Links a robot's table to its guide, which runs inside a covered trough. In mm: z from the guide blocks' tops, x from the trough's middle, y from the saddle's middle.
- Two blocks, 42 wide, 50 long, at x −16, y ±25; M5 threads 16 either side.
- Trough and cover are 112 wide; the side slots are open from z −1 to 6. Cover's underside z 12, deck z −9.
- Table: 144 wide, underside z 21, M5 screws at x ±65, y ±30.
- Belt anchor: x 7 to 14.8, y −7 to 23, top z 1.5; M3 threads at x 11, y −3 and 19.
- Home flag below: M3 screws at x 30 and 36, y 37.
- Buffers, 10 across, hit the ends at x −16, z 5, with 570 N.
- Carries 10 kg, belt pull 120 N; 600 a year.

The slide must get from inside the trough, out through a 7 mm slot and up to the table. One extruded section in 6063-T6 does this without joints. An 8 mm web lies on the blocks, thins to 5 mm in the slots and ends in two upright bars, 14 x 28 mm. That leaves 1 mm above and below in the slots and 2 mm beside the trough. Even the whole load on one side, 110 N on a wing 5 mm thick and 100 mm long, stresses it by only about 4 MPa.

Accuracy is milled where it counts: the table's pads, and the blocks' seat with a 1.5 mm shoulder that sets them straight. The M5 heads sink 2 mm into the web. Standing on top they would reach z 13 and hit the cover.

The anchor sits in a 1.5 mm pocket. The web, 100 mm long like the two blocks together, meets the buffers with its plain ends.

The model, in build123d:

```python
"""Saddle. Here z counts from the bench, so the guide blocks' tops, the brief's z 0, lie at z 139; x and y are the brief's."""

from itertools import product as combinations
from build123d import *

Y = Vector(0, 1, 0)
Z = Vector(0, 0, 1)
CUT = Mode.SUBTRACT
STANDING = (Align.CENTER, Align.CENTER, Align.MIN)


def pair(half, middle=0):
    return middle - half, middle + half


def grid(*axes):
    return list(combinations(*(a if isinstance(a, tuple) else (a,) for a in axes)))


def both_sides(half):
    """A whole outline from its right half."""
    return [*half, *((-u, *rest) for u, *rest in reversed(half))]


PITCH = {3: 0.5, 4: 0.7, 5: 0.8, 6: 1, 8: 1.25}
CLEARANCE = {3: 3.4, 4: 4.5, 5: 5.5, 6: 6.6, 8: 9}
HEAD_ROOM = {3: 6.5, 4: 7.5, 5: 9, 6: 11, 8: 14.5}
PROFILE_R, SHOULDER, FACING = 0.5, 1.5, 0.5  # of extrusions: corner radius, height of a milled seat's shoulder, stock on a milled face
DECK_TOP = 130
PULLEY_D = 18.4
SLIDE_UNDER = 36
CLAMP_OFFSET = 8
ANCHOR_OUT = 17
ANCHOR_HOLES = grid(pair(11), 13)
ANCHOR_POCKET = (37, 7.9, 1.5)
FLAG_AHEAD = 33
FLAG_HOLES = grid(-4, (-6, -12))
Y_HALF = 56
Y_SLOT = 138, 145
Y_BED_Z = 103
Y_BELT_X = 24
SADDLE_UNDER = Y_BED_Z + SLIDE_UNDER
Y_RAIL_X = -16
Y_BLOCK_SIZE = (50, 42, 28)
Y_BLOCKS = pair(25)
Y_BLOCK_HOLES = pair(16)
TABLE_HALF = 72
TABLE_LENGTH = 184
TABLE_TOP = 168
TABLE_T = 8
SADDLE_LENGTH, SADDLE_WEB, TABLE_SCREWS = 100, 8, grid(pair(65), pair(30))
SADDLE_EDGE = Y_RAIL_X - Y_BLOCK_SIZE[1] / 2
BASE = Location()


def frame(origin, x_dir, z_dir):
    return Location(Plane(origin, x_dir, z_dir))


def y_drive(y):
    """A place on the belt line of a Y unit: x toward home, z along the motor's shaft."""
    return frame((Y_BELT_X, y, Y_BED_Z), Y, Z)


def on(place, points, z=0):
    """Points of a pattern, laid at height z of a place."""
    return [tuple((place * Pos(p[0], p[1], z)).position) for p in points]


def normal(place):
    return Plane(place).z_dir


def facing(points, out):
    return [Location(Plane(p, z_dir=out)) for p in points]


def block(xs, ys, zs, mode=Mode.ADD):
    with Locations((min(xs), min(ys), min(zs))):
        Box(*(abs(b - a) for a, b in (xs, ys, zs)), align=Align.MIN, mode=mode)


def rod(points, way, d, length, mode=Mode.ADD):
    with Locations(*facing(points, way)):
        Cylinder(d / 2, length, align=STANDING, mode=mode)


def drilled(points, out, d, depth):
    rod(points, -out, d, depth, CUT)


def tapped(points, out, m, depth):
    """A blind thread, drilled three pitches deeper. A thread right through is drilled() at its major diameter."""
    drilled(points, out, m, depth)
    drilled(points, out, m - PITCH[m], depth + 3 * PITCH[m])


def counterbored(points, out, m, depth, sink):
    drilled(points, out, CLEARANCE[m], depth)
    drilled(points, out, HEAD_ROOM[m], sink)


def outline(corners, radius=0):
    """A sketch through corners (u, v) or (u, v, radius)."""
    with BuildSketch() as sketch:
        with BuildLine():
            Polyline(*(c[:2] for c in corners), close=True)
        make_face()
        radii = [c[2] if len(c) > 2 else radius for c in corners]
        for r in sorted(set(radii) - {0}):
            spots = [Vector(*c[:2]) for c, own in zip(corners, radii) if own == r]
            fillet([v for v in sketch.vertices() if any((Vector(v) - s).length < 1e-4 for s in spots)], r)
    return sketch.sketch


def along_y(sketch, span, mode=Mode.ADD):
    extrude(Plane.XZ.offset(-span[0]) * sketch, span[1] - span[0], dir=Y, mode=mode)


def slots(place, points, length, width, depth):
    with BuildSketch() as sketch:
        with Locations(*points):
            SlotOverall(length, width)
    extrude(place * sketch.sketch, depth, dir=-normal(place), mode=CUT)


def clamp_seats(place, t):
    """The belt anchor's pocket, and holes for it and the home flag, in a slide of thickness t."""
    slots(place * Pos(0, 0, SLIDE_UNDER + ANCHOR_POCKET[2]), [(0, (PULLEY_D / 2 + ANCHOR_OUT) / 2)], *ANCHOR_POCKET)
    drilled(on(place, ANCHOR_HOLES, SLIDE_UNDER), -normal(place), CLEARANCE[3], t)
    drilled(on(place * Pos(FLAG_AHEAD, 0), FLAG_HOLES, SLIDE_UNDER), -normal(place), 3, t)


def saddle_section():
    cheek, top, web = Y_HALF + 2, TABLE_TOP - TABLE_T + FACING, SADDLE_UNDER + SADDLE_WEB
    pad = [(SADDLE_EDGE - 5, SADDLE_UNDER, 0), (SADDLE_EDGE - 5, SADDLE_UNDER - SHOULDER), (7, SADDLE_UNDER - SHOULDER), (7, SADDLE_UNDER, 0)]
    return outline(both_sides([(cheek, SADDLE_UNDER), (cheek, DECK_TOP + 2), (TABLE_HALF, DECK_TOP + 2), (TABLE_HALF, top), (cheek, top),
                               (cheek, Y_SLOT[1] - 1), (51, Y_SLOT[1] - 1), (48, web)]) + pad, PROFILE_R)


SADDLE_SCREWS = [(Y_RAIL_X + x, y) for x, y in grid(Y_BLOCK_HOLES, Y_BLOCKS)]

with BuildPart() as saddle:
    along_y(saddle_section(), pair(SADDLE_LENGTH / 2))
    block((SADDLE_EDGE, 8), pair(SADDLE_LENGTH), (SADDLE_UNDER - SHOULDER, SADDLE_UNDER), CUT)  # milled seat of the blocks, with its shoulder
    block(pair(TABLE_LENGTH), pair(SADDLE_LENGTH), (TABLE_TOP - TABLE_T, TABLE_TOP), CUT)  # milled pads of the table
    counterbored(on(BASE, SADDLE_SCREWS, SADDLE_UNDER + SADDLE_WEB), Z, 5, SADDLE_WEB, 2)
    clamp_seats(y_drive(CLAMP_OFFSET), SADDLE_WEB)
    tapped(on(BASE, TABLE_SCREWS, TABLE_TOP - TABLE_T), Z, 5, 10)

result = saddle.part
```
